Between a robot's tool flange and a vacuum gripper goes this connecting piece. The flange follows ISO 9409-1-80-6-M8: six M8 threads on an 80 mm circle, a 50 mm centring bore 6 mm deep, and an 8 mm dowel hole on the same circle, midway between two threads. The flange is 122 mm across. The gripper's flat top, 404 × 112 mm between bevelled edges, has four M5 threads on a 130 × 96 mm rectangle round the same axis. An air fitting, 15 mm across and 16 mm high, stands in its middle. Gripper and carton weigh about 24 kg and are moved at up to 4 m/s². The gripper must come off without disturbing the flange joint; 150 are built a year.

Two bolt patterns have to meet in as little height and mass as possible, so I use one plate of 6061, 150 × 110 × 8 mm.

Six countersunk M8 screws hold it to the flange from below. Their heads must lie flush, because the gripper's top lies flat against them. The countersink is (17.9 − 9) / 2 = 4.5 mm deep, which leaves 3.5 mm under each head in an 8 mm plate.

The gripper's four M5 screws go in from above. They sit 81 mm from the axis, 20 mm outside the flange's edge, so a key reaches them while the flange joint stays closed.

A boss of 49.93 mm, 4 mm high, centres the plate in the flange, and an 8 mm dowel sets its angle. A 24 mm hole clears the air fitting. Boss and plate are milled from flat bar in two set-ups.

The part in build123d (millimetres):

```python
"""Adapter."""

from math import hypot
from build123d import *

FIT = 0.07  # play of a pilot, taken off the shaft
FLANGE_CIRCLE = 80
FLANGE_PILOT = 50
FLANGE_BORE = 24
ADAPTER, ADAPTER_BOLTS, ADAPTER_PILOT_H = (150, 110, 8), (130, 96), 4
CLEAR = {2.5: 2.9, 3: 3.4, 4: 4.5, 5: 5.5, 6: 6.6, 8: 9, 10: 11, 12: 13.5}
SUNK_HEAD = 2.24  # ISO 10642, in diameters
Z = Vector(0, 0, 1)
FLIP = Rot(180, 0, 0)


def figure(points, plane=Plane.XY):
    """A closed outline through (u, v) points; a third number rounds that corner."""
    face = Face(Wire.make_polygon([p[:2] for p in points]))
    for u, v, *radius in points:
        if radius:
            face = face.fillet_2d(radius[0], [min(face.vertices(), key=lambda c: hypot(c.X - u, c.Y - v))])
    return plane * (face if face.normal_at().Z > 0 else -face)


def half_section(points):
    """The (radius, z) outline of a round piece."""
    return figure(points, Plane.XZ)


def circle_of(diameter, count, start=0, z=0):
    return [Vector(diameter / 2, 0, z).rotate(Axis.Z, start + 360 * k / count) for k in range(count)]


def corners_of(width, height, z=0):
    return [Vector(u * width / 2, v * height / 2, z) for u in (-1, 1) for v in (-1, 1)]


def sunk_hole(d, depth):
    CounterSinkHole(CLEAR[d] / 2, SUNK_HEAD * d / 2, depth, 90)


FLANGE_DOWEL = circle_of(FLANGE_CIRCLE, 1)[0]

length, width, t = ADAPTER
with BuildPart() as plate:
    with BuildSketch():
        RectangleRounded(length, width, 10)
    extrude(amount=-t)
    r = (FLANGE_PILOT - FIT) / 2
    revolve(half_section([(0, 0), (r, 0), (r, ADAPTER_PILOT_H - 0.5), (r - 0.5, ADAPTER_PILOT_H), (0, ADAPTER_PILOT_H)]))
    Hole(FLANGE_BORE / 2)
    with Locations(*(Pos(p - Z * t) * FLIP for p in circle_of(FLANGE_CIRCLE, 6, 30))):
        sunk_hole(8, t)
    with Locations(FLANGE_DOWEL):
        Hole(8 / 2, t)
    with Locations(*corners_of(*ADAPTER_BOLTS)):
        Hole(CLEAR[5] / 2, t)

result = plate.part
```
